Rainwater drips from a spout inside a sweeper's tail and has to be led out through the rear panel. The spout belongs to a hood that lifts straight up, so it must come free without any action.

Datum: centreline, y rearward from the nose, z from the ground. The spout is 11 mm across, stands at y = 1043 and ends at z = 749. It is fed from the front by a cup in the hood and a short level pipe, which reach down to z = 753. The plastic rear panel lies from y = 1056 to 1060, and can be cut to suit. A lid with its top at z = 740.5 lies under the whole area ahead of the panel. Below the outlet, a door's outer face stands at y = 1063, and water should not run down it. The only load is the water. Yearly need: 200.

An open trough catches the drip, and the spout lifts out of it freely. It is 22 × 11 mm outside with 1.5 mm walls, so its floor is at z = 743, 6 mm below the spout. The top is open for 19.5 mm along y and 19 mm across, which leaves at least 3 mm all round the spout. The front end is closed.

Behind the opening the trough becomes a closed channel that passes through the panel and ends at y = 1074. Water falls 11 mm clear of the door. A collar 44 mm wide and 2 mm thick lies against the panel's inner face, for bonding.

The underside clears the lid by 1 mm. The trough's top, at z = 752.5, stays 0.5 mm below the cup and its pipe. Trough, channel and collar come out in one piece from sintered PA12.

CAD program (FreeCAD, mm):

```python
"""Gutter."""

import FreeCAD as App
import Part
from FreeCAD import Vector

LENGTH = 1060
PANEL_T = 4
GUTTER, GUTTER_Z, GUTTER_Y = (22, 11), 747, (1033, 1074)  # the cup drips into a gutter through the tail panel, so that no hose ties the hood to the frame


def panel(u0, u1, v0, v1, start, end, r=0):
    """A block across x and z, from start to end along y; r rounds its four long corners."""
    block = Part.makeBox(u1 - u0, end - start, v1 - v0, Vector(u0, start, v0))
    if r:
        corners = [e for e in block.Edges if abs(e.Vertexes[0].Y - e.Vertexes[1].Y) > 0.001]
        block = block.makeFillet(r, corners)
    return block


def gutter_section(grow, start, end):
    w, h = GUTTER[0] + 2 * grow, GUTTER[1] + 2 * grow
    return panel(-w / 2, w / 2, GUTTER_Z - h / 2, GUTTER_Z + h / 2, start, end, 3 + grow)


(front, rear), wall, face = GUTTER_Y, 1.5, LENGTH - PANEL_T
gutter = gutter_section(0, front, rear)
gutter = gutter.fuse(panel(-22, 22, GUTTER_Z - GUTTER[1] / 2, GUTTER_Z + 20, face - 2, face, 3)).removeSplitter()  # bonded to the panel
gutter = gutter.cut(gutter_section(-wall, front + wall, rear))
gutter = gutter.cut(panel(wall - GUTTER[0] / 2, GUTTER[0] / 2 - wall, GUTTER_Z, GUTTER_Z + GUTTER[1], front + wall, face - 2))

result = gutter.removeSplitter()
Part.show(result)
```
